This gear drives the output wheel of a micro servo and sees 0.14 N·m at stall, at up to 646 rpm, free on a hardened 1.5 mm pin in grease. With heights from its underside, which runs on a shim with 0.04 mm of room between it and the next gear down the pin, a 9-tooth pinion (module 0.25, 25 degrees, shift +0.3) on an axis 5.5 mm to one side drives it between 0 and 1.5 mm, and a 32-tooth wheel (module 0.3, 25 degrees, shift −0.3) 6.3 mm to the other side takes the drive between 1.7 and 4.3 mm. That wheel's shaft, 3.25 mm thick, runs down past this gear, and a 10 mm bearing sits on it from 4.5 mm up; a fixed ceiling stands over the pin at 4.6 mm. Plan for 10,000 a year.

The centres give 35 teeth on the wheel and ten on the pinion. The wheel's tips reach 4.53 mm from the pin and pass the neighbouring shaft with 0.15 mm to spare, so it could hardly be larger.

The pinion's teeth pass on about 85 N: 0.14 N·m / 1.5 mm, less about 8% for friction. Over 2.6 mm of face at module 0.3, with a form factor of about 0.45, that is about 240 MPa at the root, so the gear is steel: 16MnCr5, metal injection moulded as one, bore-sized and case-hardened.

The 10 mm bearing comes within 1.3 mm of the pin's axis, where the pinion's tips stand at 1.86. The teeth therefore stop at 4.3 mm, and only a round end of 2.3 mm goes on to 4.56, to run against the ceiling. The 0.04 mm left there and the 0.04 mm under the shim give 0.08 mm of play.

A drafted groove thins the wheel to a 0.7 mm web and saves 0.13 g. The bore is 1.51 mm, with a 0.3 mm lead-in cone.

The part in FreeCAD (millimetres):

```python
"""Third gear."""

import FreeCAD as App
import Part
from FreeCAD import Vector
from math import acos, asin, cos, degrees, hypot, pi, radians, sin, sqrt, tan

LEAD_IN, LEAD_ANGLE = 0.3, 30  # length and flank of the cones that lead one part into another


class Teeth:
    """Involute teeth; the first one points along +x. Addendum and root fillet are in modules."""

    def __init__(self, module, count, shift, pressure_angle, backlash=0, addendum=0.9, root_fillet=0.35):
        self.module = module
        self.count = count
        self.shift = shift
        self.pressure_angle = pressure_angle
        self.backlash = backlash
        self.root_fillet = root_fillet
        self.pitch_r = module * count / 2
        self.base_r = self.pitch_r * cos(radians(pressure_angle))
        self.tip_r = self.pitch_r + module * (addendum + shift)
        self.root_r = self.tip_r - module * (2 * addendum + 0.25)


def pair(module, pinion_count, wheel_count, shift, pressure_angle, backlash):
    """A pinion that is shifted outward, and its wheel, whose teeth give up the backlash."""
    return Teeth(module, pinion_count, shift, pressure_angle), Teeth(module, wheel_count, -shift, pressure_angle, backlash)


LOADED = (0.3, 25)
BACKLASH = 0.02
_, WHEEL_3 = pair(0.25, 9, 35, *LOADED, BACKLASH)
PINION_3, _ = pair(0.3, 10, 32, *LOADED, BACKLASH)
FACE_2 = 0.8
FACE_3 = 1.5
OUTPUT_FACE = 2.6
RUNNING = 0.01
MIDDLE_PIN_D = 1.5
MIDDLE_BORE = MIDDLE_PIN_D + RUNNING
SHIM_T = 0.1
END_PLAY, FACE_GAP = 0.08, 0.2  # of each gear along its axis; between faces that pass each other
HOOD_Z = 18.1
GEAR_2_Z = HOOD_Z + SHIM_T
GEAR_3_Z = GEAR_2_Z + FACE_2 + FACE_GAP
DECK_Z = GEAR_3_Z + FACE_3
OUTPUT_Z = DECK_Z + FACE_GAP
TRAIN_TOP = OUTPUT_Z + OUTPUT_FACE
CEILING_Z = TRAIN_TOP + 0.3
GEAR_3_L = CEILING_Z - END_PLAY / 2 - GEAR_3_Z
THRUST_D = 2.3  # the third gear's end, which runs against the top cover
WEB_FROM, WEB_TO, WEB_3_T, WEB_DRAFT = 2.1, 3.4, 0.7, 0.1  # the third wheel is thinned to a web between these radii


def polar(r, angle):
    return Vector(r * cos(radians(angle)), r * sin(radians(angle)), 0)


def half_tooth(teeth, r):
    """Half the angle that a tooth takes up at radius r; inside the base circle the flank is radial."""
    phi, psi = radians(teeth.pressure_angle), acos(min(teeth.base_r / r, 1))
    thickness = teeth.module * (pi / 2 + 2 * teeth.shift * tan(phi)) - teeth.backlash
    return degrees(thickness / (2 * teeth.pitch_r) + tan(phi) - phi - tan(psi) + psi)


def root(teeth):
    """The radius at which the root fillet leaves the flank, and the half angle at which it meets the root circle."""
    r = teeth.root_fillet * teeth.module
    centre = teeth.root_r + r
    if centre < hypot(teeth.base_r, r):
        return sqrt(centre ** 2 - r ** 2), half_tooth(teeth, teeth.base_r) + degrees(asin(r / centre))
    return hypot(teeth.base_r, sqrt(centre ** 2 - teeth.base_r ** 2) - r), half_tooth(teeth, centre) + degrees(r / teeth.base_r)


def flank(teeth, steps=5):
    """Radius and half angle of a tooth, from where its involute begins to its tip."""
    first = max(teeth.base_r, root(teeth)[0])
    return [(r, half_tooth(teeth, r)) for r in (first + (teeth.tip_r - first) * (i / steps) ** 1.5 for i in range(steps + 1))]


def centre_arc(r, start, end):
    """An arc about the origin, between two angles."""
    return Part.Arc(polar(r, start), polar(r, (start + end) / 2), polar(r, end)).toShape()


def toothed(teeth):
    """The outline of a spur gear."""
    side, step, (fillet_top, foot) = flank(teeth), 360 / teeth.count, root(teeth)
    (first, base), (_, tip) = side[0], side[-1]
    fillet_r = teeth.root_fillet * teeth.module
    edges = []
    for at in (k * step for k in range(teeth.count)):
        for way in (-1, 1):
            involute = Part.BSplineCurve()
            involute.interpolate([polar(r, at + way * half) for r, half in side])
            edges.append(involute.toShape())
            top = polar(fillet_top, at + way * base)
            if first > fillet_top:
                edges.append(Part.makeLine(top, polar(first, at + way * base)))
            bottom = polar(teeth.root_r, at + way * foot)
            centre = polar(teeth.root_r + fillet_r, at + way * foot)
            middle = centre + ((top + bottom) * 0.5 - centre).normalize() * fillet_r
            edges.append(Part.Arc(top, middle, bottom).toShape())
        edges.append(centre_arc(teeth.tip_r, at - tip, at + tip))
        edges.append(centre_arc(teeth.root_r, at + foot, at + step - foot))
    return Part.Face(Part.Wire(Part.sortEdges(edges)[0]))


def turned(points, x=0):
    """The solid that a profile of (x, z) points sweeps about the vertical axis at x."""
    corners = [Vector(px, 0, pz) for px, pz in points]
    profile = Part.Face(Part.makePolygon(corners + corners[:1]))
    return profile.revolve(Vector(x, 0, 0), Vector(0, 0, 1), 360)


def seat(x, d, mouth, floor, lead=LEAD_IN):
    """The room of a round seat at x, with a lead-in at its mouth."""
    way, wider = (1 if floor > mouth else -1), lead * tan(radians(LEAD_ANGLE))
    return turned([(x, mouth), (x + d / 2 + wider, mouth), (x + d / 2, mouth + way * lead), (x + d / 2, floor), (x, floor)], x)


bore = MIDDLE_BORE

gear = toothed(WHEEL_3).extrude(Vector(0, 0, FACE_3))
gear = gear.cut(turned([(WEB_FROM + WEB_DRAFT, WEB_3_T), (WEB_TO - WEB_DRAFT, WEB_3_T), (WEB_TO, FACE_3), (WEB_FROM, FACE_3)]))
gear = gear.fuse(toothed(PINION_3).extrude(Vector(0, 0, TRAIN_TOP - GEAR_3_Z))).removeSplitter()
gear = gear.fuse(Part.makeCylinder(THRUST_D / 2, GEAR_3_L)).removeSplitter()
gear = gear.cut(seat(0, bore, 0, GEAR_3_L))

result = gear
Part.show(result)
```
